- Closes one side of a belt pulley's housing, holds one pulley bearing and carries the drive motor's mount.
- Datum: pulley axis and the housing's side face, seen from outside.
- Housing: 46 mm H7 bore. Outline corners (-34, -32), (-34, 10), (-14, 29), (14, 29), (32, -2), (14, -32). M3 threads 7 mm deep at (-29, -27.5), (-28, 9), (26.5, -1.5).
- Bearing: 12 x 24 x 6 mm, its inner face 1.5 mm inside the housing's face.
- Motor mount: stands 6 mm outside the housing's face. It has a 20.96 mm pilot 1.2 mm long, and four M4 screws on a 28 mm square that reach 6.5 mm past its foot.
- A cable slot, 5.4 mm wide at its mouth and 8.6 mm behind its lips, arrives at the left edge at y = -14.
- Loads: 200 N radial on the bearing; 3 N m of motor torque; 1.4 N m from the motor's overhang.
- 200 a year.

The bearing must run true to the housing's bore, so spigot and bearing seat are milled in one set-up from 6061-T6, then anodised.

The plate is 6 mm thick, which brings its face to the mount's foot. A 45.96 mm spigot, 1.5 mm high, centres it in the housing. From the spigot's face the 24 mm seat goes 6.2 mm deep, 0.2 mm more than the bearing, so the cover does not pinch it endways. That leaves a lip of 1.3 mm with a 21 mm eye. The eye lets the shaft out and also centres the mount, whose 1.2 mm pilot ends just short of the bearing.

The mount's four M4 threads run through plate and spigot, 7.5 mm in all, which takes the 6.5 mm of screw. Three countersunk M3 screws hold the cover. A notch 8 mm wide and 9 mm deep continues the cable slot.

The model, in CadQuery:

```python
"""Left motor cover."""

import cadquery as cq

CLEAR = {3: 3.4, 4: 4.5, 5: 5.5, 8: 9}
SINK_D = 6.72  # ISO 10642 M3
LEAD_IN = 0.4
PILOT_PLAY = 0.04  # comes off every spigot
MOD_W = 45
SIDE_SLOT_Z = 18
B6901 = (12, 24, 6)
COVER_SEAT = B6901[2] + 0.2  # end float, so that the cover never pinches the bearing
SEAT_L = 30
AXLE_X, AXLE_Z = -34, 32
NOSE = [(0, 0), (0, 42), (-20, 61), (-48, 61), (-66, 30), (-48, 0)]  # the end housing's outline: x, z
NOSE_R = 3  # on every corner but the first
HOUSING_W = 33
HOUSING_BORE = 46
NOTCH_X, NOTCH_W = -5, 8  # in line with the cable slot
COVER_T, SPIGOT_H, COVER_EYE = (MOD_W - HOUSING_W) / 2, (HOUSING_W - SEAT_L) / 2, 21
COVER_SCREWS = [(-5, 4.5), (-6, 41), (-60.5, 30.5)]
MOUNT_SCREWS = [(x, y) for x in (-14, 14) for y in (-14, 14)]


def about_axle(points, hand):
    """Points of the housing's side as a cover has them: about the pulley's axis, mirrored for the other hand."""
    return [(hand * (x - AXLE_X), z - AXLE_Z) for x, z in points]


hand = -1

plate = (
    cq.Workplane("XY")
    .polyline(about_axle(NOSE, hand))
    .close()
    .extrude(COVER_T)
    .edges("|Z and (not (<X and <Y))")
    .fillet(NOSE_R)
)
notch = (
    cq.Workplane("XY")
    .pushPoints(about_axle([(0, SIDE_SLOT_Z)], hand))
    .slot2D(-2 * NOTCH_X + NOTCH_W, NOTCH_W)
    .extrude(COVER_T)
)
spigot = cq.Workplane("XY").circle((HOUSING_BORE - PILOT_PLAY) / 2).extrude(-SPIGOT_H)
bearing = cq.Workplane("XY", origin=(0, 0, -SPIGOT_H)).circle(B6901[1] / 2).extrude(COVER_SEAT)

result = (
    plate.cut(notch)
    .union(spigot)
    .cut(bearing)
    # lead-ins of the spigot and the bearing's seat
    .faces("<Z")
    .edges()
    .chamfer(LEAD_IN)
    .faces(">Z")
    .workplane(origin=(0, 0, 0))
    .cskHole(COVER_EYE, COVER_EYE + 2 * LEAD_IN, 90)
    .faces(">Z")
    .workplane(origin=(0, 0, 0))
    .pushPoints(about_axle(COVER_SCREWS, hand))
    .cskHole(CLEAR[3], SINK_D, 90)
    .faces(">Z")
    .workplane(origin=(0, 0, 0))
    .pushPoints(MOUNT_SCREWS)
    .hole(4)
)
```
